A toothed track runs round the end wheels of a pool cleaner. It is laid on from outside, so the wheel's outer flange must be a separate, removable part. That part is wanted here, 48,000 a year.

Stations count outward from the machine's middle plane, in mm:

- the wheel ends at station 213.3, and is hollow, with a bore of radius 33.9, whose mouth has a chamfer of 0.6 at 45 degrees;
- inside it, three bosses for 2.9 screws face outward at station 207, on radius 26, at 60, 180 and 300 degrees;
- the track's edge runs at station 213, and its band reaches radius 41;
- the side cover's edge stands still at station 216.5;
- a fixed boss of about 17 diameter fills the centre.

The track pushes sideways with about 16 N, a tenth of its peak pull. Everything runs wet, with sand, at 54 rpm.

The track rubs on this flange in sandy water, so it is moulded in acetal, which runs wet without grease.

Between the wheel's end and the still cover there are 3.2 mm. The flange is 1.6 mm thick there and leaves 1.6 mm free. It reaches radius 41.2, just past the track's band, and its face falls back 0.4 mm toward the rim, so that a track that wanders is led in and not caught on an edge.

The screws can't sit in that thin disc, since their heads would stand toward the cover. A short ring therefore goes into the wheel's bore with 0.15 mm of play and centres the flange. Three lugs, 2 mm thick, reach inward from it to the bosses at station 207, which puts the heads inside the wheel. The ring's wall is 1.8 mm, and its corner with the lower face of the disc is rounded; the chamfer at the bore's mouth makes room for that.

The model, in CadQuery:

```python
"""Wheel flange."""

import math
import cadquery as cq

ROOT_R = 0.8
FLANGE_R = 41.5
FLOOD_R = 26
LUGS, LUG_X, LUG_T = [60 + 120 * k for k in range(3)], 207, 2  # where the outer flange is screwed on
TRACK_X = (200, 213)
TRACK_PITCH = 10
BAND = 2.4
TOOTH_H = 2.5
WHEEL_TEETH = 25
SIDE_PLAY = 0.3
CLEAR_29 = 3.3

WHEEL_R = WHEEL_TEETH * TRACK_PITCH / math.tau
WHEEL_END = TRACK_X[1] + SIDE_PLAY
WHEEL_BORE = WHEEL_R - BAND / 2 - TOOTH_H - 2.2

# It is screwed on after the track, and keeps that on the wheel
r, top = WHEEL_BORE - 0.15, WHEEL_END + 1.6
part = (
    cq.Workplane("XZ")
    .polyline([
        (r - 2, LUG_X),
        (r - 0.6, LUG_X),
        (r - 0.2, LUG_X + 0.6),
        (r, WHEEL_END),
        (FLANGE_R - 2.5, WHEEL_END),
        (FLANGE_R - 0.3, WHEEL_END + 0.4),
        (FLANGE_R - 0.3, top),
        (r - 1.8, top),
    ])
    .close()
    .revolve(360, (0, 0, 0), (0, 1, 0))
    .edges("%CIRCLE")
    .edges(cq.selectors.RadiusNthSelector(4))  # the notch between spigot and flange
    .fillet(ROOT_R)
)

lug = (
    cq.Workplane("XY", origin=(FLOOD_R + 1.2, 0, LUG_X))
    .rect(10.4, 8)
    .extrude(LUG_T)
    .edges("|Z")
    .fillet(2)
    .faces(">Z")
    .workplane(origin=(FLOOD_R, 0, 0))
    .hole(CLEAR_29)
)
for angle in LUGS:
    part = part.union(lug.rotate((0, 0, 0), (0, 0, 1), angle))

result = part
```
